- Closes a micro servo's gearbox, bears its output and hangs it in the mount. See-through blue; our presses fill thin walls only with easy-flowing plastic.
- Datum: seam with the case below, case middle, x toward the output.
- Mount: opening 20.5 x 9.2 mm; 1.6 mm screws at x = ±12.915.
- Output, x = 5.6: wheels 7.03 across to z = 1.75 and 6.73 to 6.5; collar 4.6 to 8.0; then journal 3.9. Arm above 9.3. A lug (radius 3.3, width 2.1, z 6.5 to 7.9) must stop 90 degrees either side of +x.
- Pin 1.0 mm, x = 1.2, top 7.5; its gear is 6.73 across to 3.25, 3.24 to 6.35.
- Pin 0.8 mm, x = -2.8, top 4.7; its gear, 5.07 across, ends at 1.7 and must stay down.
- Motor pinion, x = -6, ends at 1.9.
- Case below: 20 x 8.75 mm outside, less draft; 1.1 mm holes at (±8.9, ±3.3). Screws, 1.0 mm, rise 3.4 mm at (8.9, -3.3) and (-8.9, 3.3).
- 500,000 yearly.

The wheels nearly fill the width. The inside is therefore eased to 7.3 mm round them, which leaves about (8.75 - 7.3) / 2 = 0.7 mm of wall. SAN fills that and stays clear. The part is injection moulded, with the lugs' underside at the parting plane.

Turrets rise over the shaft and the long pin, and a small boss over the short pin. The journal runs in a 3.94 mm bore. The pin sockets are 0.01 mm over the pins and end 0.2 mm beyond them, so closing the cover never loads a pin endwise.

Two stops inside the large turret begin at radius 2.45, clear of the collar, and catch the lug. A small post 0.2 mm above the first gear keeps it down.

Screws cut their thread in 0.8 mm pilots at two corners. Pegs fill the other two. Three crush ribs on each peg centre the cover and hold it on until the screws go in.

The lugs are 1.0 mm thick, with 2.0 mm holes.

The model, in CadQuery:

```python
"""Top cover. Heights count from the base of the case, so the seam, the brief's z = 0, is at 13."""

import math
import cadquery as cq

OUTPUT_X = 5.6
PIN_B_X = OUTPUT_X - 4.4
PIN_A_X = PIN_B_X - 4.0
MOTOR_X = PIN_A_X - 3.2
STOP_ANGLE = 90  # each way from neutral
CASE_L, CASE_W, CORNER_R, WALL = 20, 8.75, 0.3, 0.9
DRAFT, INSIDE_R = 0.5, 0.25
UPPER_SEAM = 13
ROOF = 17.4
CEILING = ROOF - WALL
INNER_L, INNER_W = CASE_L - 2 * WALL, CASE_W - 2 * WALL
CORNER_X, CORNER_Y, POST_R, POST_CORNER_R = 8.9, 3.3, 1.0, 0.7
SCREWS = [(CORNER_X, -CORNER_Y), (-CORNER_X, CORNER_Y)]
PEGS = [(CORNER_X, CORNER_Y), (-CORNER_X, -CORNER_Y)]
POST_HOLE_D, PEG_D, PEG_L, PEG_NOSE = 1.1, 1.0, 1.5, 0.3
JOURNAL_PLAY = 0.04
PIN_PLAY = 0.01  # the pins slide into their seats and are shut in at both ends
FILM, END_PLAY = 0.05, 0.2  # under the first gear, and over it
GAP = 0.2  # between pieces that must not touch or bind
PRESS = 0.02  # crush of the pegs' ribs, on the diameter
CRUSH_R = 0.1
LEAD_IN = 0.1
EAR_SPAN, EAR_T, EAR_R = 32.2, 1.0, 5
MOUNT_PITCH, MOUNT_HOLE_D = 25.83, 2.0
TURRET_D, TURRET_TOP, TURRET_ROOF = 8.4, 22, 0.8
RECESS_D, RECESS_DEPTH = 4.9, 0.15  # round the shaft
SMALL_TURRET_D, SMALL_TURRET_TOP, SMALL_TURRET_ROOF, SMALL_TURRET_R = 4.9, 20.2, 0.65, 0.4
BOSS_B_D, BOSS_B_TOP = 2.4, 21.2
BOSS_A_D, BOSS_A_TOP = 1.9, 18.4
DISH_D, DISH_DEPTH, PIP_D = 3.2, 0.35, 1.0
EDGE_R = 0.15
WHEEL_ROOM_D = 7.3  # the walls are eased round the large wheels
TURRET_BORE, SMALL_TURRET_BORE = 7.0, 3.5
STOP_BOTTOM, STOP_R = 19.85, 2.45
KEEPER_X, KEEPER = PIN_A_X - 1.25, (0.8, 1.4)  # post that keeps the first gear down
FIRST_FACES = (0.95, 0.7)  # lower and upper face width of the first gear
FIRST_Z = UPPER_SEAM + FILM
PIN_A_D, PIN_A_L, PIN_A_Z = 0.8, 6, 11.7  # its seat
PIN_B_D, PIN_B_L, PIN_B_Z = 1.0, 9, 11.5  # its seat
JOURNAL_D = 3.9
LUG_W = 2.1
CASE_PILOT_D, CASE_PILOT_TOP = 0.8, 16.9


def at_angle(r, angle):
    return r * math.cos(angle), r * math.sin(angle)


def drafted(section, z0, z1, x=0, y=0):
    """A section at z0, drawn out to z1 with the mould's draft."""
    plane = cq.Plane(origin=(x, y, z0), xDir=(1, 0, 0), normal=(0, 0, z1 - z0))
    return cq.Workplane(plane).placeSketch(section).extrude(abs(z1 - z0), taper=DRAFT)


def boss(x, y, z0, z1, d, taper=DRAFT):
    """A round boss or hole, d across at z0, that narrows toward z1."""
    length = abs(z1 - z0)
    base, toward = cq.Vector(x, y, z0), cq.Vector(0, 0, z1 - z0)
    if taper:
        top_r = d / 2 - length * math.tan(math.radians(taper))
        solid = cq.Solid.makeCone(d / 2, top_r, length, base, toward)
    else:
        solid = cq.Solid.makeCylinder(d / 2, length, base, toward)
    return cq.Workplane(obj=solid)


def lead_in(x, y, z, d, toward, size=LEAD_IN):
    """A chamfer at the mouth of a hole that runs from z up (1) or down (-1)."""
    return boss(x, y, z, z + toward * 2 * size, d + 2 * size, taper=45)


def peg(x, y, z, toward):
    """A locating peg with a tapered nose."""
    nose = z + toward * (PEG_L - PEG_NOSE)
    return boss(x, y, z, nose, PEG_D, taper=0).union(boss(x, y, nose, z + toward * PEG_L, PEG_D, taper=25))


def case_block(z0, z1):
    outline = cq.Sketch().rect(CASE_L, CASE_W).vertices().fillet(CORNER_R).reset()
    return drafted(outline, z0, z1)


def room(mouth, floor):
    """The hollow of a case part from its open side, which leaves a post in each corner."""
    outline = (
        cq.Sketch()
        .rect(INNER_L, INNER_W)
        .rarray(CASE_L, CASE_W, 2, 2)
        .rect(CASE_L - 2 * (CORNER_X - POST_R), CASE_W - 2 * (CORNER_Y - POST_R), mode="s")
        .reset()
        .vertices(cq.selectors.BoxSelector((-CORNER_X, -CORNER_Y, -1), (CORNER_X, CORNER_Y, 1)))
        .fillet(POST_CORNER_R)
        .reset()
    )
    return drafted(outline, mouth, floor).faces(">Z").edges().fillet(INSIDE_R)


bore_top, small_bore_top = TURRET_TOP - TURRET_ROOF, SMALL_TURRET_TOP - SMALL_TURRET_ROOF
cover = case_block(UPPER_SEAM, ROOF).faces(">Z").edges().fillet(EDGE_R)

# Ears, round at the ends and as wide as the case
strip = drafted(cq.Sketch().rect(2 * EAR_SPAN, CASE_W), UPPER_SEAM, UPPER_SEAM + EAR_T)
for x in (EAR_R - EAR_SPAN / 2, EAR_SPAN / 2 - EAR_R):
    cover = cover.union(boss(x, 0, UPPER_SEAM, UPPER_SEAM + EAR_T, 2 * EAR_R).intersect(strip))

# Turrets and pin bosses
for x, top, d, r in (
    (OUTPUT_X, TURRET_TOP, TURRET_D, EDGE_R),
    (PIN_B_X, SMALL_TURRET_TOP, SMALL_TURRET_D, SMALL_TURRET_R),
    (PIN_A_X, BOSS_A_TOP, BOSS_A_D, EDGE_R),
    (PIN_B_X, BOSS_B_TOP, BOSS_B_D, EDGE_R),
):
    cover = cover.union(boss(x, 0, CEILING, top, d).faces(">Z").edges().fillet(r))
cover = cover.cut(boss(OUTPUT_X, 0, TURRET_TOP, TURRET_TOP - RECESS_DEPTH, RECESS_D, taper=45))
cover = cover.cut(room(UPPER_SEAM, CEILING))
for x, top, d in ((OUTPUT_X, bore_top, TURRET_BORE), (PIN_B_X, small_bore_top, SMALL_TURRET_BORE)):
    cover = cover.cut(boss(x, 0, UPPER_SEAM, CEILING, WHEEL_ROOM_D))
    cover = cover.cut(boss(x, 0, CEILING, top, d))

# Bearing of the output, and sockets of the pins
cover = cover.cut(boss(OUTPUT_X, 0, bore_top, TURRET_TOP, JOURNAL_D + JOURNAL_PLAY, taper=0))
cover = cover.cut(lead_in(OUTPUT_X, 0, bore_top, JOURNAL_D + JOURNAL_PLAY, 1))
for x, mouth, top, d in (
    (PIN_A_X, CEILING, PIN_A_Z + PIN_A_L, PIN_A_D),
    (PIN_B_X, small_bore_top, PIN_B_Z + PIN_B_L, PIN_B_D),
):
    cover = cover.cut(boss(x, 0, mouth, top + GAP, d + PIN_PLAY, taper=0))
    cover = cover.cut(lead_in(x, 0, mouth, d + PIN_PLAY, 1, 2 * LEAD_IN))

# Dish over the motor, with a pip in its middle
cover = cover.union(boss(MOTOR_X, 0, CEILING, CEILING - DISH_DEPTH, DISH_D + WALL, taper=45))
cover = cover.cut(boss(MOTOR_X, 0, ROOF, ROOF - DISH_DEPTH, DISH_D, taper=45))
cover = cover.union(boss(MOTOR_X, 0, ROOF - DISH_DEPTH, ROOF - LEAD_IN, PIP_D, taper=30))

# Keeper of the first gear, and the two stops
keeper_bottom = FIRST_Z + sum(FIRST_FACES) + END_PLAY
cover = cover.union(drafted(cq.Sketch().rect(*KEEPER), CEILING, keeper_bottom, KEEPER_X))
stop_plane = cq.Workplane("XY", origin=(OUTPUT_X, 0, STOP_BOTTOM))
ring = stop_plane.circle((TURRET_D + TURRET_BORE) / 4).circle(STOP_R).extrude(bore_top - STOP_BOTTOM)
for side in (-1, 1):
    wedge = (
        cq.Workplane("XY", origin=(OUTPUT_X, 0, STOP_BOTTOM))
        .polyline([(LUG_W / 2, side * LUG_W / 2), (TURRET_D / 2, side * LUG_W / 2), (TURRET_D / 2, side * TURRET_D / 2)])
        .close()
        .extrude(bore_top - STOP_BOTTOM)
        .rotate((OUTPUT_X, 0, 0), (OUTPUT_X, 0, 1), side * STOP_ANGLE)
    )
    cover = cover.union(ring.intersect(wedge))

# Fastenings
for x in (-MOUNT_PITCH / 2, MOUNT_PITCH / 2):
    cover = cover.cut(boss(x, 0, UPPER_SEAM + EAR_T, UPPER_SEAM, MOUNT_HOLE_D, taper=0))
for x, y in SCREWS:
    cover = cover.cut(boss(x, y, UPPER_SEAM, CASE_PILOT_TOP, CASE_PILOT_D, taper=0))
    cover = cover.cut(lead_in(x, y, UPPER_SEAM, CASE_PILOT_D, 1))

# Three crush ribs on each peg centre the cover's bearings, and keep it on until it is screwed
for x, y in PEGS:
    cover = cover.union(peg(x, y, UPPER_SEAM, -1))
    for k in range(3):
        dx, dy = at_angle((POST_HOLE_D + PRESS) / 2 - CRUSH_R, k * math.tau / 3)
        cover = cover.union(boss(x + dx, y + dy, UPPER_SEAM, UPPER_SEAM - PEG_L + PEG_NOSE, 2 * CRUSH_R))

result = cover
```
